- Ground plate of one track link. Datum: u along the chain from the link's bush axis, y from the chain's middle.
- Bolted to two links, which lie at y = ±18 to ±45, with four M10 screws: u = 34 and 68, y = ±31.5. The seat is 25 mm below the pin line; the links' round bosses, radius 23 mm, end just above it.
- The next shoe follows at 101.6 mm.
- Carries a steel-backed rubber pad with two M12 studs: u = 35, y = ±105. The pad must lie flat, and its nuts clamp from the link side.
- Each of 44 shoes on the ground bears 1.5 kN; on soft ground, at most 60 kPa. Up to 330 mm of width is free.
- A stone under one end may push with 4.1 kN.
- Mud, rock. 6,500 a year.

At 300 mm wide the shoe presses on the ground with 1.5 kN / (0.3 × 0.1016 m²) = 49 kPa.

A stone at its end bends it beside the link with 4.1 kN × 0.105 m = 430 N m. A flat 6 mm plate, notched there for the link, would see over 800 MPa. Three ribs, 12 mm high, bring that down to about 280, and they also grip when the pad is off. 23MnB4, quenched and tempered, carries it.

The pad lies on the ribs' tips. Its studs would bend the plate between them, so two solid bridges of the same height join the first two ribs at the studs. A rolled bar couldn't have these crosswise bridges, and 6,500 a year pays for a forging die. The sides have 6 degrees of draft and the feet 2 mm fillets.

One edge turns up 5 mm toward the chain. The link bosses leave only 2 mm there, so it is notched at both links. The shoe is 96 mm long, which leaves 5.6 mm to the next. All holes are drilled in a jig.

CAD program (CadQuery, mm):

```python
"""Shoe."""

import math
import cadquery as cq

LINK_IN = 18
LINK_OUT = 45
SHOE_BOLT_US, SHOE_BOLT_Y, SHOE_BOLT_HOLE = (34, 68), 31.5, 10.5
SHOE_W, SHOE_L, SHOE_T, SHOE_DRAFT = 300, 96, 6, 6
LIP_L, LIP_RISE, LIP_NOTCH = 13, 5, 11
GROUSER_US, GROUSER_H, GROUSER_FOOT, GROUSER_TIP = (19, 51, 85), 12, 10, 6
STUD_Y = 105
STUD_HOLE = 14.5
SHOE_FILLET = 2
SHOE_BOLT_SPOTS = [(u, k * SHOE_BOLT_Y) for k in (-1, 1) for u in SHOE_BOLT_US]
STUD_SPOTS = [(sum(GROUSER_US[:2]) / 2, k * STUD_Y) for k in (-1, 1)]
SHOE_BACK = [(0, LIP_RISE), (LIP_L, 0), (SHOE_L, 0)]


def make_shoe_forging():
    """A triple-grouser shoe, back up at z = 0; its lip turns in toward the chain and is notched for the links."""
    lean = math.tan(math.radians(SHOE_DRAFT))
    grousers = [(u + k * w / 2, -SHOE_T - h) for u in GROUSER_US[::-1] for k, w, h in ((1, GROUSER_FOOT, 0), (1, GROUSER_TIP, GROUSER_H), (-1, GROUSER_TIP, GROUSER_H), (-1, GROUSER_FOOT, 0))]

    outline = (SHOE_BACK + [(SHOE_L - SHOE_T * lean, -SHOE_T)] + grousers[:-1] + [(LIP_L + 1, -SHOE_T), (SHOE_T * lean, LIP_RISE - SHOE_T)])[::-1]
    section = (
        cq.Sketch()
        .polygon(outline + outline[:1])
        .vertices(cq.selectors.BoxSelector((0, -SHOE_T - GROUSER_H - 1, -1), (SHOE_L - 1, -SHOE_T + 0.1, 1)))
        .fillet(SHOE_FILLET)
    )
    shoe = cq.Workplane("XZ").placeSketch(section).extrude(SHOE_W / 2, both=True)

    # the ends and the lip's notches are drafted from the lip's top edge
    reach = SHOE_T + 2 * GROUSER_H
    low, high = SHOE_W / 2 - reach * lean, SHOE_W / 2 + reach * lean
    ends = (
        cq.Workplane("YZ")
        .polyline([(-low, LIP_RISE - reach), (low, LIP_RISE - reach), (high, LIP_RISE + reach), (-high, LIP_RISE + reach)])
        .close()
        .extrude(SHOE_L + 10, both=True)
    )
    shoe = shoe.intersect(ends)

    notch_l, notch_w = 2 * (LIP_NOTCH - 1), LINK_OUT - LINK_IN + 3
    flare = 2 * reach * lean
    notch = (
        cq.Workplane("XY", origin=(0, 0, LIP_RISE - reach))
        .rect(notch_l + flare, notch_w + flare)
        .workplane(offset=2 * reach)
        .rect(notch_l - flare, notch_w - flare)
        .loft(ruled=True)
    )
    for y in (SHOE_BOLT_Y, -SHOE_BOLT_Y):
        shoe = shoe.cut(notch.translate((0, y, 0)))
    return shoe


top = cq.Workplane("XY", origin=(0, 0, LIP_RISE))
shoe = (
    make_shoe_forging()
    .copyWorkplane(top)
    .pushPoints(SHOE_BOLT_SPOTS)
    .hole(SHOE_BOLT_HOLE)
    .copyWorkplane(top)
    .pushPoints(STUD_SPOTS)
    .hole(STUD_HOLE)
)

result = shoe
```
